- Job: a finger lifts this lever to push back the sprung latch of a shaker carrier. 1,500 a year, up to 100 °C.
- Datum: pivot axis at the lever's rear face; x right, y to the rear, z up.
- Pivot: fixed 4 mm pin, reaching 15 mm in from the rear face. A saddle 3.5 wide at y -10.5 backs the pin from the left, up to z 0.8.
- Latch: a 3 mm thick edge between z -15 and -12, around y -2.75. It stands at x 4.4 when latched and must reach x 7.4 within 17° of lift, against 55 rising to 68 N.
- A return spring, 4.6 diameter, presses left at z -9.2.
- Recess: floor at z -4.5 from x -7 to 26.5, then sloping down to a finger hollow at z -13, from x 41.5 to the carrier's side at x 69; 16.5 deep from the rear face to the carrier's front; outer corner radius 11.5. A window in the floor, from x -4.5 to 7 and 5.3 wide around y -2.75, gives way to the latch.
- Finger force at x 57.5: 30 N at most. It should survive 80 N against the latch's end stop.

A 13 mm arm swings 13 x sin 17° = 3.8 mm, which with the crowned tip brings the toe's face from x 3.5 to 7.5, less a little play. With the finger at 57.5 mm, 68 N becomes about 18 N before friction.

I mould the lever in PA6-GF30 for stiffness when hot. The toe is 4.5 mm wide and about 7 mm deep at its root, which sees some 17 MPa in use. An 80 N pull raises that to about 75 MPa, so it needs a test at 100 °C.

The toe's tip has a 10 mm crown, which keeps contact on the 3 mm edge through the whole swing. The flat above it seats the return spring.

The body is 8 mm thick and hollow below, with 3 mm walls and three 1.5 mm cross ribs. The first rib stands 0.5 mm proud and rests on the recess floor. The pin socket is blind, with 0.2 mm play, and a slot clears the saddle.

The part in FreeCAD (millimetres):

```python
"""Lever. Origin on the pivot, in the lever's rear face."""

import math
import FreeCAD as App
import Part
from FreeCAD import Vector

DRAFT = 1
BODY_L = 147
BODY_W = 145
BODY_R = 11.5
EDGE_R = 1
RECESS_Z = 23
PIVOT_X, PIVOT_Z = 4.5, 27.5
LIFT = 17  # degrees
LEVER_T, LEVER_W = 8, 16.5
LEVER_WALL, LEVER_RIB, LEVER_RIB_X = 3, 1.5, (22, 38, 54)  # the first rib is the foot that it rests on
TOE_L, TOE_R, TOE_X, TOE_T, TOE_Y = 13, 10, 3.5, 4.5, -0.5  # arm that pushes the slide with its crowned face
TOE_FLAT = 7
TOE_GUSSET = 7
PIN_D = 4
PIN_GRIP = 15
PIN_PLAY = 0.2
SADDLE_Y = -66.5
SADDLE_W = 3.5
SADDLE_PLAY = 0.4
SLOPE = math.tan(math.radians(DRAFT))
LEVER_Y = -BODY_W / 2 + LEVER_W
LEVER_L = BODY_L / 2 - PIVOT_X


def pin_socket(length=PIN_GRIP):
    """The lever's blind bearing on the pivot pin."""
    return Part.makeCylinder((PIN_D + PIN_PLAY) / 2, length, Vector(0, -PIN_GRIP, 0), Vector(0, 1, 0))


def outline(x1, x2, y1, y2, z, radii):
    """Rectangular wire at height z; radii go counterclockwise from corner (x1, y1)."""
    corners = [Vector(x1, y1, z), Vector(x2, y1, z), Vector(x2, y2, z), Vector(x1, y2, z)]
    ways = [Vector(1, 0, 0), Vector(0, 1, 0), Vector(-1, 0, 0), Vector(0, -1, 0)]
    starts = [p - ways[i - 1] * r for i, (p, r) in enumerate(zip(corners, radii))]
    ends = [p + way * r for p, way, r in zip(corners, ways, radii)]
    edges = []
    for i, r in enumerate(radii):
        if r:
            middle = corners[i] + (ways[i] - ways[i - 1]) * (r * (1 - math.sqrt(0.5)))
            edges.append(Part.Arc(starts[i], middle, ends[i]).toShape())
        edges.append(Part.makeLine(ends[i], starts[(i + 1) % 4]))
    return Part.Wire(edges)


def tapered(x1, x2, y1, y2, z1, z2, radii=(0, 0, 0, 0), slope=SLOPE):
    """Block with the given outline at z1, narrowing towards z2."""
    wires = []
    for z in (z1, z2):
        d = abs(z - z1) * slope
        wires.append(outline(x1 + d, x2 - d, y1 + d, y2 - d, z, [r - d if r else 0 for r in radii]))
    return Part.makeLoft(wires, True, True)


half, parting = LEVER_T / 2, LEVER_T / 2 - EDGE_R
back = 0.3 - half

# toe: side profile, then its drafted flanks
crown_x = TOE_X - TOE_R * math.cos(math.radians(DRAFT))
crown_z = -TOE_L + TOE_R * math.sin(math.radians(DRAFT))
crown = [Vector(crown_x + TOE_R * math.cos(a), 0, crown_z - TOE_R * math.sin(a))
         for a in (math.radians(DRAFT + turn) for turn in (0, (LIFT + 3) / 2, LIFT + 3))]
sides = Part.makePolygon([
    crown[2],
    Vector(back + 1.5 * TOE_L * SLOPE, 0, crown[2].z),
    Vector(back, 0, half / 2),
    Vector(TOE_GUSSET + LEVER_T * SLOPE, 0, half / 2),
    Vector(TOE_GUSSET, 0, -half),
    Vector(TOE_X + TOE_FLAT * SLOPE, 0, TOE_FLAT - TOE_L),
    crown[0],
])
profile = Part.Wire([Part.Arc(*crown).toShape()] + sides.Edges)
toe = Part.Face(profile).extrude(Vector(0, -LEVER_T, 0))
depth = 2 * TOE_L
flanks = Part.makePolygon([
    Vector(-half, TOE_Y, half / 2),
    Vector(-half, TOE_Y - TOE_T, half / 2),
    Vector(-half, TOE_Y - TOE_T + depth * SLOPE, half / 2 - depth),
    Vector(-half, TOE_Y - depth * SLOPE, half / 2 - depth),
    Vector(-half, TOE_Y, half / 2),
])
toe = toe.common(Part.Face(flanks).extrude(Vector(3 * half, 0, 0)))

# lever
plan = (0, BODY_R, 0, 0)
top = Part.Face(outline(-half, LEVER_L, -LEVER_W, 0, parting, plan)).extrude(Vector(0, 0, EDGE_R))
top = top.makeFillet(EDGE_R - 0.01, [e for e in top.Edges if e.CenterOfMass.z > half - 0.01])
lever = top.fuse(tapered(-half, LEVER_L, -LEVER_W, 0, parting, -half, plan)).removeSplitter()
lever = lever.makeFillet(half, [e for e in lever.Edges
                                if e.CenterOfMass.z < -half + 0.01 and e.CenterOfMass.x < 0])

# hollow underside, with cross ribs
starts = [half] + [x + LEVER_RIB / 2 for x in LEVER_RIB_X]
ends = [x - LEVER_RIB / 2 for x in LEVER_RIB_X] + [LEVER_L - LEVER_WALL]
for x1, x2 in zip(starts, ends):
    corner = BODY_R - LEVER_WALL if x2 == ends[-1] else 0.8
    pocket = tapered(x1, x2, LEVER_WALL - LEVER_W, -LEVER_WALL, -half, half - LEVER_WALL,
                     (0.8, corner, 0.8, 0.8))
    pocket = pocket.makeFillet(0.4, [e for e in pocket.Edges if e.CenterOfMass.z > half - LEVER_WALL - 0.01])
    lever = lever.cut(pocket)
foot = Part.makeBox(LEVER_RIB, LEVER_W / 2, PIVOT_Z - half - RECESS_Z,
                    Vector(LEVER_RIB_X[0] - LEVER_RIB / 2, -LEVER_W * 3 / 4, RECESS_Z - PIVOT_Z))
lever = lever.fuse(foot).removeSplitter()
lever = lever.fuse(toe).removeSplitter()

# slot for the housing's saddle
slot_x = slot_z = PIN_D / 2 + SADDLE_PLAY
slot_y = SADDLE_Y - LEVER_Y
slot_w = SADDLE_W + 2 * SADDLE_PLAY
lever = lever.cut(tapered(slot_x - LEVER_T, slot_x, slot_y - slot_w / 2, slot_y + slot_w / 2,
                          slot_z, slot_z - LEVER_T, slope=-SLOPE))
lever = lever.cut(pin_socket())

result = lever.removeSplitter()
Part.show(result)
```
